We need a small wheel by which a therapist sets the length of a robot's upper arm, 80 mm in all, on an M12 x 1.75 screw. Gloved or damp fingers must be able to turn it.

The wheel sits on the screw's 10 mm end and is pinned to it by a 3 mm spring pin, 24 mm long, square to the axis. Its upper face runs against a thrust bearing washer of 24 mm outside diameter. The whole weight of the hanging arm, 210 N, comes down through that washer into the wheel and on through the pin.

Space is tight below: another part of the arm sweeps past 13.3 mm under the washer. To the sides there is at least 53 mm of room from the axis. It is wiped with disinfectant. One per machine, 100 a year.

How hard must the therapist turn? Lifting 210 N on this thread, with a friction of about 0.12, takes some 0.22 N m. At a 20 mm radius that is 11 N, light for two fingers, so a 40 mm wheel is enough and leaves 33 mm for them at the sides.

I mill it from 6061 and anodise it against disinfectant. Six scallops, cut with a 7 mm radius and 3 mm deep, give wet gloves a hold. Their edges are rounded to 2 mm and the lower rim is chamfered by 1.2 mm. The narrowest radius, 17 mm, still covers the 24 mm washer.

The thickness is 10 mm, which leaves about 3 mm to the part that sweeps past. That is no room for a finger: a gloved one on the rim is thicker than the wheel, hangs into that part's path and can be caught. So the length may be set only with the emergency stop pressed, which cuts the drives and closes their brakes. I ask the designer of the housing over the wheel for a label that says so, 80 x 20 mm and proof against disinfectant, on both flanks beside the wheel, where it is seen from either side: "Press emergency stop before turning the wheel". The housing has no such label yet, and both must be on before the machine is used. The 3 mm pin hole runs right through at mid-thickness. The pin bears on 7 mm of wheel at either side: 210 / (2 x 7 x 3) = 5 N/mm².

The part in build123d (millimetres):

```python
"""Hand wheel. Its lower face lies on z = 0; the thrust washer bears on its upper face, z = 10."""

import math
from functools import cache
from build123d import *

LEAD_JOURNAL = 10
WHEEL_PIN = (3, 24)
WHEEL_D, WHEEL_T = 40, 10
LEAD_IN = 0.5
SMALL_CHAMFER = 1.2
DOWN = (Align.CENTER, Align.CENTER, Align.MAX)
WAYS = {"+x": (1, 0, 0), "-x": (-1, 0, 0), "+y": (0, 1, 0), "-y": (0, -1, 0), "+z": (0, 0, 1), "-z": (0, 0, -1)}


def polar(r, angle, centre=(0, 0)):
    return centre[0] + r * math.cos(math.radians(angle)), centre[1] + r * math.sin(math.radians(angle))


def bolt_circle(d, count, start=0, centre=(0, 0)):
    return [polar(d / 2, start + 360 * k / count, centre) for k in range(count)]


def spots(way, level, points, on=Location()):
    """Places on a face that looks along way and lies at level; points give the other two coordinates."""
    k = "xyz".index(way[1])
    return [on * Plane((*p[:k], level, *p[k:]), z_dir=WAYS[way]).location for p in points]


HERE = Location()


def disc(d, *at, bore=0):
    with BuildSketch() as sketch:
        with Locations(*(at or [(0, 0)])):
            Circle(d / 2)
            if bore:
                Circle(bore / 2, mode=Mode.SUBTRACT)
    return sketch.sketch


def blend(shape, r, *near):
    """The shape with the corners nearest to these points rounded."""
    with BuildSketch() as sketch:
        add(shape)
        for point in near:
            fillet(sketch.vertices().sort_by_distance((*point, 0))[0], r)
    return sketch.sketch


def pad(shape, axis, a, b, mode=Mode.ADD, on=HERE):
    """Extrudes a sketch of the other two coordinates from a to b along an axis."""
    low, high = min(a, b), max(a, b)
    plane = {"x": Plane.YZ.offset(low), "y": Plane.XZ.offset(-high), "z": Plane.XY.offset(low)}[axis]
    plane = Plane(on * plane.location)
    extrude([plane * face for face in shape.faces()], high - low, dir=plane.z_dir, mode=mode)


def drill(places, d, depth, lead_in=0):
    with Locations(*places):
        Cylinder(d / 2, depth, align=DOWN, mode=Mode.SUBTRACT)
        if lead_in:
            Cone(d / 2, d / 2 + lead_in, lead_in, align=DOWN, mode=Mode.SUBTRACT)


def bevel(part, axis, level, size, how=chamfer):
    """Chamfers or rounds the outer edge of the end face that lies at this level."""
    k = "xyz".index(axis)
    face = max((f for f in part.faces().filter_by((Axis.X, Axis.Y, Axis.Z)[k]) if abs(tuple(f.center())[k] - level) < 1e-4), key=lambda f: f.area)
    how(face.outer_wire().edges(), size)


@cache
def make_hand_wheel():
    with BuildPart() as wheel:
        pad(blend(disc(WHEEL_D) - disc(14, *bolt_circle(WHEEL_D + 8, 6)), 2, *[polar(WHEEL_D / 2, a + s * 15) for a in range(0, 360, 60) for s in (-1, 1)]), "z", 0, WHEEL_T)
        bevel(wheel, "z", 0, SMALL_CHAMFER)
        drill(spots("+z", WHEEL_T, [(0, 0)]), LEAD_JOURNAL, WHEEL_T, LEAD_IN)
        drill(spots("+x", WHEEL_D / 2, [(0, WHEEL_T / 2)]), WHEEL_PIN[0], WHEEL_D)
    return wheel.part


result = make_hand_wheel()
```
